- Closes the wheel side of an oil-filled bevel gearbox on a field robot, and carries the axle's outer bearing.
- Datum: z outboard along the axle, from the leg's centre line.
- Gearbox case: joint face at z = 32, bore 136 mm and 7.5 mm deep, five M6 threads on a 164 mm circle, one of them straight below the axle.
- Bearing 6206 (30 x 62 x 16) at z 40 to 56. Its outer ring must slide in.
- Shaft seal 30 x 47 x 7, outboard of the bearing.
- Inside turns a gear 121 mm across as far as z = 25, with a 48 mm hub to z = 36.
- The wheel's hub begins at z = 70.
- Load on the bearing: 3.2 kN radial, and up to 1.8 kN towards the wheel.
- The oil is filled, and its level set, through an M10 plug 5 mm below the axle.
- Runs in mud and is hosed down.
- 200 a year.

The bearing, the seal and the spigot that finds the case must share one axis. I therefore machine all three from the inside in one set-up. The blank is sand-cast A356: at 200 a year a pattern is worth having, and one core leaves the hollow for the gear.

The spigot is 135.94 mm across and 7 mm long. Its groove leaves 1.55 mm for a 2 mm O-ring, a squeeze of 22%. The flange is 8 mm thick, with five lugs for the screws.

A boss that tapers from 78 mm to 76 mm at its end leaves 7.9 mm of wall round the bearing. The 3.2 kN spreads over 62 x 16 mm, only 3.2 MPa, and a 4 mm shoulder outboard of the bearing takes the 1.8 kN.

The seal goes in from inside too, over a 30° lead-in, up to a shoulder with a 40 mm opening that shields it from mud. The boss ends at z = 68, 2 mm short of the wheel's hub. A small raised boss gives the oil plug its length of thread.

CAD program (FreeCAD, mm):

```python
"""Hub cover."""

import FreeCAD as App
import Part
from FreeCAD import Vector
from math import cos, radians, sin, tan

CLEAR = {3: 3.4, 4: 4.5, 5: 5.5, 6: 6.6, 8: 9.0, 10: 11.0}  # ISO 273 medium
EDGE = 0.5  # lead-in chamfer
CASE_R = 75
CASE_JOINT = 32
LUG_PCD = 164
LUG_R = 9
LUGS = 5
DRAFT = 2
SPIGOT_D, SPIGOT_L, COVER_T, COVER_END, COVER_BOSS_R = 136, 7, 8, 68, 38
O_GROOVE = (132.9, 2.6)
OIL_PLUG_AT, OIL_BOSS_TOP = (55, -5), 50  # the oil stands over the lowest balls of both axle bearings
B6206 = (30, 62, 16)
OUTER_BEARING_Z = 40
RELIEF_H = 2
COVER_SHOULDER_D = 54
AXLE_SEAL = (30, 47, 7)
SEAL_SHOULDER_D, SEAL_SHOULDER_Z, SEAL_LEAD_IN = 40, COVER_END - 2, (1, 30)  # the axle seal goes in from inside, over a lead-in (length, angle), up to a shoulder that keeps mud off it

Z_AXIS = Vector(0, 0, 1)


def revolved(points):
    """(radius, z) corners, revolved about Z."""
    corners = [Vector(r, 0, z) for r, z in points]
    section = Part.Face(Part.makePolygon(corners + corners[:1]))
    return section.revolve(Vector(0, 0, 0), Z_AXIS, 360)


def polar(radius, angle):
    return radius * cos(radians(angle)), radius * sin(radians(angle))


def on_circle(pcd, count, start=0):
    return [polar(pcd / 2, start + 360 * k / count) for k in range(count)]


LUG_SCREWS = on_circle(LUG_PCD, LUGS, 270)


def lug_plan(r, z):
    """Outline of a lug that points along X."""
    outer = LUG_PCD / 2
    inner = outer - 2 * LUG_R
    return Part.Wire([
        Part.LineSegment(Vector(inner, -r, z), Vector(outer, -r, z)).toShape(),
        Part.Arc(Vector(outer, -r, z), Vector(outer + r, 0, z), Vector(outer, r, z)).toShape(),
        Part.LineSegment(Vector(outer, r, z), Vector(inner, r, z)).toShape(),
        Part.Arc(Vector(inner, r, z), Vector(inner - r, 0, z), Vector(inner, -r, z)).toShape(),
    ])


COVER_FACE = CASE_JOINT + COVER_T


def cover_body(joint=CASE_JOINT, face=COVER_FACE):
    """The cover's outside above its joint face, where it parts."""
    body = revolved([(0, joint), (CASE_R - 1.5 + (COVER_FACE - joint) / 16, joint), (CASE_R - 1.5, COVER_FACE), (64, COVER_FACE + 2), (COVER_BOSS_R + 1, 54), (COVER_BOSS_R, COVER_END), (0, COVER_END)])
    rims = [e for e in body.Edges if isinstance(e.Curve, Part.Circle) and e.Curve.Center.z > COVER_FACE + 1]
    body = body.makeFillet(3, rims)
    top_r = LUG_R - (face - joint) * tan(radians(DRAFT))
    lug = Part.makeLoft([lug_plan(LUG_R, joint), lug_plan(top_r, face)], True, True)
    lugs = [lug.rotated(Vector(0, 0, 0), Z_AXIS, 270 + 360 * k / LUGS) for k in range(LUGS)]
    oil_boss = Part.makeCone(10, 9, OIL_BOSS_TOP - COVER_FACE, Vector(*OIL_PLUG_AT, COVER_FACE))
    return body.fuse(lugs + [oil_boss]).removeSplitter()


def cover_room(mouth=CASE_JOINT - SPIGOT_L):
    """The hollow behind the crown gear, as cast."""
    return revolved([(0, mouth), (62, mouth), (61, CASE_JOINT), (50, OUTER_BEARING_Z - 2), (40, OUTER_BEARING_Z), (0, OUTER_BEARING_Z)])


O_RING_Z = CASE_JOINT - SPIGOT_L / 2
SPIGOT_FIT = SPIGOT_D - 0.06
SEAL_MOUTH_Z = OUTER_BEARING_Z + B6206[2] + RELIEF_H

spigot_end = CASE_JOINT - SPIGOT_L
spigot = Part.makeCylinder(SPIGOT_FIT / 2, SPIGOT_L, Vector(0, 0, spigot_end))
spigot = spigot.makeChamfer(EDGE, [e for e in spigot.Edges if e.BoundBox.ZMax < spigot_end + 0.1])
cover = cover_body().fuse(spigot).removeSplitter()

groove_base = Vector(0, 0, O_RING_Z - O_GROOVE[1] / 2)
groove = Part.makeCylinder(SPIGOT_D / 2 + 1, O_GROOVE[1], groove_base)
groove = groove.cut(Part.makeCylinder(O_GROOVE[0] / 2, O_GROOVE[1], groove_base))
cover = cover.cut(groove)
cover = cover.cut(cover_room())

# bearing seat, relief, seal seat and axle hole
bearing_r = B6206[1] / 2
seal_r = AXLE_SEAL[1] / 2
bore = revolved([
    (0, OUTER_BEARING_Z),
    (bearing_r + EDGE, OUTER_BEARING_Z),
    (bearing_r, OUTER_BEARING_Z + EDGE),
    (bearing_r, OUTER_BEARING_Z + B6206[2]),
    (COVER_SHOULDER_D / 2, OUTER_BEARING_Z + B6206[2]),
    (COVER_SHOULDER_D / 2, SEAL_MOUTH_Z),
    (seal_r + SEAL_LEAD_IN[0] * tan(radians(SEAL_LEAD_IN[1])), SEAL_MOUTH_Z),
    (seal_r, SEAL_MOUTH_Z + SEAL_LEAD_IN[0]),
    (seal_r, SEAL_SHOULDER_Z),
    (SEAL_SHOULDER_D / 2, SEAL_SHOULDER_Z),
    (SEAL_SHOULDER_D / 2, COVER_END + 1),
    (0, COVER_END + 1),
])
cover = cover.cut(bore)

for x, y in LUG_SCREWS:
    cover = cover.cut(Part.makeCylinder(CLEAR[6] / 2, COVER_END, Vector(x, y, 0)))
cover = cover.cut(Part.makeCylinder(5, COVER_END, Vector(*OIL_PLUG_AT, 0)))

result = cover.removeSplitter()
Part.show(result)
```
